- What it does: forms the sliding half of a telescopic piston rod, whose length sets a clamp's opening angle.
- Datum: the underside of the fork above it; mm.
- Fork: a reamed 10 socket, 14 deep, with a 4 mm spring pin across it 6.5 above the datum.
- Hollow rod below: bore 15.5, 144 deep. Its end can be set anywhere from 0 to 111.5 below the datum.
- The rod's end is a collet with fingers 25 long, squeezed over the last 15. It must grip at any setting, by friction alone.
- Force: 3.0 kN push, 2.7 kN pull, with shocks at each closing.
- Lightly oiled, inside a closed housing.
- Needed: 1,000 a year.

Stepless setting rules out notches or threads, so the working length is a plain cylinder. I grind it centreless to 15.45 mm, which leaves 0.05 mm in the bore: it slides freely, and the fingers need to close very little. Pre-hardened 42CrMo4 bar resists marking by the collet and needs no heat treatment after turning.

Length is settled by the two extremes. At 142 mm the stem stays 2 mm off the bottom of the hollow when pushed home. Drawn out by 111.5 mm, it still reaches 30.5 mm into the rod. Less the 3 mm tapered tip, 27.5 mm of full diameter fills the whole length of the 25 mm fingers.

The upper end is a 9.97 × 13 mm spigot. Push passes through its shoulder straight into the fork, so the cross pin only has to carry the pull.

The model, in build123d:

```python
"""Fork stem."""

from collections import namedtuple
from build123d import *

LEAD = 0.5  # lead-in chamfer of the spigot
STEM_D, STEM_LENGTH, STEM_TIP_D, STEM_TAPER = 15.45, 142, 13, 3
STEM_SPIGOT_D = 9.97
STEM_SPIGOT = 13
STEM_PIN_AT = 6.5
SpringPin = namedtuple("SpringPin", "d length wall taper")  # ISO 8752
STEM_PIN = SpringPin(4, 16, 0.8, 0.75)


def stem_profile():
    """From the tapered tip up; z = 0 is the shoulder under the fork."""
    r, spigot = STEM_D / 2, STEM_SPIGOT_D / 2
    return [(STEM_TIP_D / 2, -STEM_LENGTH), (r, STEM_TAPER - STEM_LENGTH), (r, 0), (spigot, 0), (spigot, STEM_SPIGOT - LEAD), (spigot - LEAD, STEM_SPIGOT)]


with BuildPart() as stem:
    with BuildSketch(Plane.XZ):
        Polygon((0, -STEM_LENGTH), *stem_profile(), (0, STEM_SPIGOT), align=None)
    revolve(axis=Axis.Z)
    with Locations((0, 0, STEM_PIN_AT)):
        Cylinder(STEM_PIN.d / 2, STEM_D, rotation=(90, 0, 0), mode=Mode.SUBTRACT)

result = stem.part
```
